- Closes the right end of a breaker's camshaft. It holds a stack of ratchet parts on the shaft and is the outer bearing of the carrier that swings the hand-charging pawl.
- Datum: the outer face of the last part in the stack, a driver plate. Its hole is Ø25.04 with two flats 20.04 mm apart.
- The shaft ends 0.2 mm short of that face and is tapped M8.
- The carrier's cheek is 6 mm thick with a Ø25.03 bore. It must swing 11° freely while the shaft stands or turns, and must not come off.
- Load: the closing spring's peak torque, 66 N m, at the ratchet's 70 mm radius is 0.94 kN at the pawl. The cheek shares it with an inner plate, which is welded to it through a post and runs on the shaft itself with 0.02 mm of play a side.
- Indoors; 600 a year.

One turned piece does both jobs: an M8 bolt through its Ø8.2 bore draws it against the driver, and its outside is the cheek's journal. Because the shaft stops 0.2 mm short, the cap presses on the stack and not on the shaft.

The journal is Ø24.94 and 6.4 mm long, so the 6 mm cheek keeps 0.4 mm of end play however tight the bolt is. A Ø32 head, 3.6 mm thick, overlaps the cheek's bore by 3.5 mm all round and keeps it on.

Nothing on the cap centres it. The M8 bolt leaves at least 0.1 mm a side in the Ø8.2 bore, but the cheek has only 0.045 mm a side on the journal, so a cap tightened off centre can drag the carrier as the shaft turns. The cheek must therefore centre it: the cap goes in through the cheek's bore with the carrier already on the shaft, and the bolt is tightened with the carrier held square. The carrier must then swing freely all through a full turn of the shaft; if it drags, the bolt is slackened and the cap set again.

Free-cutting steel, zinc plated, is enough. Even the pawl's whole load gives only 940 / (25 × 6) = 6.3 MPa on the journal.

The weak point is the clamping face. The journal's end, Ø24.14 inside its chamfer, meets the driver only beside the two flats of its hole, on less than 40 mm², which limits how hard the bolt may be tightened.

CAD program (FreeCAD, mm):

```python
"""Shaft cap. Clamps the drivers on the ratchet's sleeve, and carries the pawl carrier's cheek."""

import FreeCAD as App
import Part
from FreeCAD import Vector

EDGE = 0.4  # chamfer on turned ends
ROCKER_T = 6


def rims(shape):
    """The round edges of both ends."""
    rings = [e for e in shape.Edges if isinstance(e.Curve, Part.Circle)]
    heights = [e.CenterOfMass.z for e in rings]
    low, high = min(heights), max(heights)
    return [e for e, z in zip(rings, heights) if z < low + 1e-4 or z > high - 1e-4]


cap = Part.makeCylinder(12.47, ROCKER_T + 0.4)
cap = cap.fuse(Part.makeCylinder(16, 10 - (ROCKER_T + 0.4), Vector(0, 0, ROCKER_T + 0.4)))
cap = cap.cut(Part.makeCylinder(4.1, 12, Vector(0, 0, -1))).removeSplitter()
cap = cap.makeChamfer(EDGE, rims(cap))

result = cap
Part.show(result)
```
